Two hinges carry the top lid of a robot vacuum and must stay out of sight when it is shut. Take the hinge axis as datum, with distances in mm toward the lid and up.

The top cover offers two half-round seats, 4.6 in diameter and 4.4 long, centred 8.7 either side of the hinge's middle. Keepers close them. Below the cover is a slot 10.8 wide, from 4 to 34.5. The wall over its front part has its underside 3 up and is to stop the lid at 95°. The edge of the lid's recess, which the hinge must pass round, lies up to 13.3 from the axis. A rest from 34.5 to 38, 0.3 below the axis, can back the hinge while the lid is cemented on.

The lid's underside is 4.2 up, with pegs 2.6 in diameter and 2.4 long at 25 and 33. Allow for 5 N on the open lid, 247 from the axis. We need 120,000 a year.

The hinge has to reach from a hidden axis, round the recess edge, to the lid. An arc about the axis does this, because it follows its own path as the lid turns. Its inner radius of 13.8 mm passes the 13.3 mm edge with 0.5 mm to spare.

A straight leg joins the arc to the stubs. Near 95° it swings up under the slot's wall and becomes the stop. There 5 N × 247 mm, shared by two hinges, bends a 10 × 4 mm section: 617 / 26.7 = 23 MPa. At the peg holes the cemented lid shares the load. PC takes that and tolerates abuse, and it moulds in one piece with its stubs.

The stubs are 4.45 mm in diameter, cored 2 mm, and turn freely in the seats. The foot is 4 mm thick and runs to 37 mm, so it overlaps the rest by 2.5 mm. A slide forms its two holes, 2.7 mm wide and 2.8 mm deep, for the lid's pegs and cement.

The model, in build123d:

```python
"""Lid hinge. A swan neck about its stubs on z; x points toward the lid and y up."""

from math import radians, tan
from build123d import *

SIDES = (1, -1)  # left, right
DRAFT = 1
RIB_DRAFT = 0.6
LID_Z = 87.2
HINGE_Y = -126
HINGE_Z = 83
HINGE_WIDTH = 10
HINGE_PEG_YS = (-101, -93)
HINGE_PEG_D = 2.6
STUB_D = 4.4


class Post(BasePartObject):
    """A round post or cored hole of diameter d at z[0] that narrows by its draft toward z[1]."""

    def __init__(self, d, z, draft=0.0, mode=Mode.ADD):
        height, foot = abs(z[1] - z[0]), Plane((0, 0, z[0]), (1, 0, 0), (0, 0, z[1] - z[0]))
        post = Solid.make_cone(d / 2, d / 2 - height * tan(radians(draft)), height, foot) if draft else Solid.make_cylinder(d / 2, height, foot)
        super().__init__(post, mode=mode)


def outline(points, plane=Plane.XY):
    """A flat face through the points; a third number rounds that corner."""
    face = Face(Wire.make_polygon([p[:2] for p in points]))
    for p in (p for p in points if len(p) > 2):
        face = face.fillet_2d(p[2], [face.vertices().sort_by_distance((*p[:2], 0))[0]])
    return plane * (face if face.normal_at().Z > 0 else -face)


def slab(face, z, draft=0.0):
    """A face of the xy plane as a solid from z[0] to z[1]."""
    face = Pos(0, 0, z[0]) * face
    if z[1] < z[0]:
        face = -face
    return Solid.extrude_taper(face, (0, 0, z[1] - z[0]), draft) if draft else Solid.extrude(face, (0, 0, z[1] - z[0]))


inner, thick, top, half = 13.8, 4, LID_Z - HINGE_Z, HINGE_WIDTH / 2
pegs = [y - HINGE_Y for y in HINGE_PEG_YS]
with BuildPart() as hinge:
    with BuildSketch() as neck:
        Circle(inner + thick)
        Circle(inner, mode=Mode.SUBTRACT)
        add(outline([(-thick / 2, 0), (-thick / 2, -20), (20, -20), (20, top), (5, top)]), mode=Mode.INTERSECT)
        add(outline([(-thick / 2, 0), (-thick / 2, -inner - 1), (thick / 2, -inner - 1), (thick / 2, 0)]))
        add(outline([(inner + 1, top), (pegs[1] + 4, top), (pegs[1] + 4, top - thick), (inner + 1, top - thick)]))
        Circle(2.8)
    for s in SIDES:
        add(slab(neck.face(), (0, s * half), RIB_DRAFT))
        Post(STUB_D + 0.05, (s * (half - 0.5), s * (half + 6.2)), DRAFT)
        Post(2, (s * (half + 6.2), s * half), DRAFT, mode=Mode.SUBTRACT)
    with Locations(*[Plane.XZ * Pos(x, 0) for x in pegs]):
        Post(HINGE_PEG_D + 0.1, (-top - 1, 2.8 - top), mode=Mode.SUBTRACT)

result = hinge.part
```
